A thin sunshade tube stands on a satellite's deck and needs bracing near its foot. Measure from the deck's top, on the tube's axis.

The tube is 324 mm in outside diameter and 410 mm high. It is rolled from sheet, and a 0.2 mm gap stays open all down its seam. With its inner rings it weighs 1.8 kg. At its foot it is bonded into a flat aluminium ring, 396.6 mm outside and 6 mm thick, which is screwed to the deck from below. The ring grips only the tube's lowest 6 mm.

At 20 g sideways the tube pulls with 350 N at half height, or 72 N m at the deck. Your part should carry that from the tube, higher up, to the ring's rim.

An antenna bracket has a corner 201 mm from the axis, so stay inside that radius. Both neighbours can be bonded. We build five satellites a year, with one of these on each.

A cone joins a narrow tube stiffly to a wide ring, and it needs no ribs. Mine is 68 mm high and 400 mm across, which leaves 1 mm to the antenna bracket.

At the top a narrow ledge fits round the tube with 0.2 mm for adhesive. The wall then slopes down at about 60° to a short upright skirt, which covers the ring's 6 mm rim, again with a 0.2 mm bond gap. The two bonds close off the room under the cone, so its air leaves through the tube's seam during the launch. Keep adhesive out of the seam between ledge and ring.

Held 67 mm up, the tube pushes with 72 / 0.067 = 1.1 kN. Spread round it, that is at most 1,100 / (π × 162) = 2.2 N per millimetre, or 1.5 MPa in a 1.5 mm wall. So handling and spinning set the thickness, not strength.

Five a year pay for one mandrel, but not for a press tool. 5052-H32 sheet is spun over it from the ledge outward. The bends have a 3 mm inside radius so that the sheet doesn't crack.

CAD program (OpenSCAD, mm):

```openscad
// Baffle collar, drawn upside down: z runs down from the ledge's underside, which lies 66.5 above the deck.

$fn = 96;

ROLLED_BOND = 0.4;  // play on diameter at the rolled tube, which is glued on in a jig: the paste fills what the tube strays from round
BAFFLE_D = 324;
BAFFLE_T = 1.5;
COLLAR_D = 400;
COLLAR_H = 68;
COLLAR_LEDGE = 2.5;
BAFFLE_RING_T = 6;
COLLAR_BEND = 3;

skirt = COLLAR_D / 2 - BAFFLE_T;
depth = COLLAR_H - BAFFLE_T;
bore = (BAFFLE_D + ROLLED_BOND) / 2;
eps = 0.01;

// Space inside the collar, from its ledge round the tube to its skirt: radius and depth under the ledge.
// It runs on past the skirt's rim; wall grows it to the outside of the sheet.
module collar_space(wall = 0) {
    offset(r = COLLAR_BEND + wall)
        offset(delta = -COLLAR_BEND)
            polygon([
                [0, 0],
                [BAFFLE_D / 2 + COLLAR_LEDGE, 0],
                [skirt, depth - BAFFLE_RING_T - 1],
                [skirt, depth + 10],
                [0, depth + 10]
            ]);
}

module baffle_collar() {
    rotate_extrude($fn = 360)
        intersection() {
            difference() {
                collar_space(BAFFLE_T);
                collar_space();
            }
            // trims the sheet at the tube and at the skirt's rim
            translate([bore, -BAFFLE_T - eps])
                square([COLLAR_D / 2 - bore + eps, COLLAR_H + eps]);
        }
}

baffle_collar();
```
